Both ends of a dredging auger run in housings inside the hood's 6 mm cheeks; one design must serve both, 120 a year. Measure from the cheek's inner face. A self-aligning bearing, 35 x 72 x 17, is centred 18.5 mm in; at one end it is held, at the other it must float 2 mm each way. Farther in, the shaft carries a 40 mm sleeve for two lip seals, 40 x 62 x 7, and a rotating shoulder begins at 56 mm, with a 1.5 mm x 45° bevel at its root. Each cheek has four holes on a 96 mm circle for M12 x 20 bolts, whose heads sit on bonded seals where there is oil. The load is 6 kN radial. Sludge surrounds the housing, chain oil may stand outside the cheek, and grease must reach the seals.

I turn it from C45 bar, with the bearing and seal seats in one chucking so that they run true to each other.

The 72 mm seat leaves 21 mm between a circlip groove and the inner shoulder. A 17 mm bearing floats 2 mm each way in it, and a 2 mm ring on each side fixes it at the other end. That makes one part do for both.

Beyond it a 62 mm bore takes the two seals with a 5 mm gap. An M6 nipple feeds that gap, and the grease pushes grit out through the 41 mm nose. The nose ends at 53 mm, 3 mm short of the shoulder. At the floating end, 2 mm of travel toward the cheek leaves 1 mm there. The bevel is then 41 mm across at 53 mm, and would touch a sharp edge on the nose's bore. So that edge has a 1 mm x 45° chamfer, which stays 0.7 mm clear of the bevel.

The flange is 118 mm across and 16 thick, because an M12 x 20 bolt reaches up to 14 mm past the cheek. An O-ring groove at 39 mm radius, inside the bolts, parts sludge from oil. The bolts' holes run right through outside it, and the bonded seals close those.

The model, in FreeCAD:

```python
"""Bearing housing."""

import math
import FreeCAD as App
import Part
from FreeCAD import Vector


def polar(r, angle, centre=(0, 0)):
    return (centre[0] + r * math.cos(math.radians(angle)), centre[1] + r * math.sin(math.radians(angle)))


def radial(r, angle, z):
    """A place on a round piece whose z points away from the axis."""
    return (App.Placement(Vector(0, 0, z), App.Rotation(Vector(0, 0, 1), angle))
            * App.Placement(Vector(r, 0, 0), App.Rotation(Vector(0, 1, 0), 90)))


NIPPLE_TAP = 7
HOUSING_BOLTS = [polar(48, a) for a in range(16, 360, 90)]
HOUSING_FLANGE = 16
HOUSING = ([(58, 0), (59, 1), (59, HOUSING_FLANGE - 1), (58, HOUSING_FLANGE), (41, HOUSING_FLANGE), (41, 51), (39, 53)],
           [(36.5, 0), (36, 0.5), (36, 5.35), (37.5, 5.35), (37.5, 8), (36, 8), (36, 29), (31.7, 29), (31, 30.5), (31, 50), (20.5, 50), (20.5, 52), (21.5, 53)])  # the chamfer at the nose's end clears the bevel of the shaft's shoulder
HOUSING_GROOVE = (39, 2.5, 1.5)  # for the O-ring against the cheek: radius, width, depth
HOUSING_NIPPLE = (radial(41, 196, 40.5), 12)  # grease goes in between the seals and drives the grit out of the nose's gap


def turned(outside, inside=None):
    inside = inside or [(0, outside[0][1]), (0, outside[-1][1])]
    points = [Vector(r, 0, z) for r, z in outside + inside[::-1]]
    face = Part.Face(Part.makePolygon(points + points[:1]))
    return face.revolve(Vector(0, 0, 0), Vector(0, 0, 1), 360)


def grease_way(place, length):
    """The M6 hole of a grease nipple, and its drilling."""
    way = turned([(2.5, -length), (2.5, -NIPPLE_TAP), (3, -NIPPLE_TAP), (3, 1)])
    return way.transformed(place.toMatrix())


def face_groove(r, width, depth):
    """For an O-ring, up from z = 0."""
    return turned([(r + width / 2, 0), (r + width / 2, depth)], [(r - width / 2, 0), (r - width / 2, depth)])


housing = turned(*HOUSING)
for x, y in HOUSING_BOLTS:
    housing = housing.cut(Part.makeCylinder(6, HOUSING_FLANGE + 2, Vector(x, y, -1)))
housing = housing.cut(face_groove(*HOUSING_GROOVE))
housing = housing.cut(grease_way(*HOUSING_NIPPLE))

result = housing
Part.show(result)
```
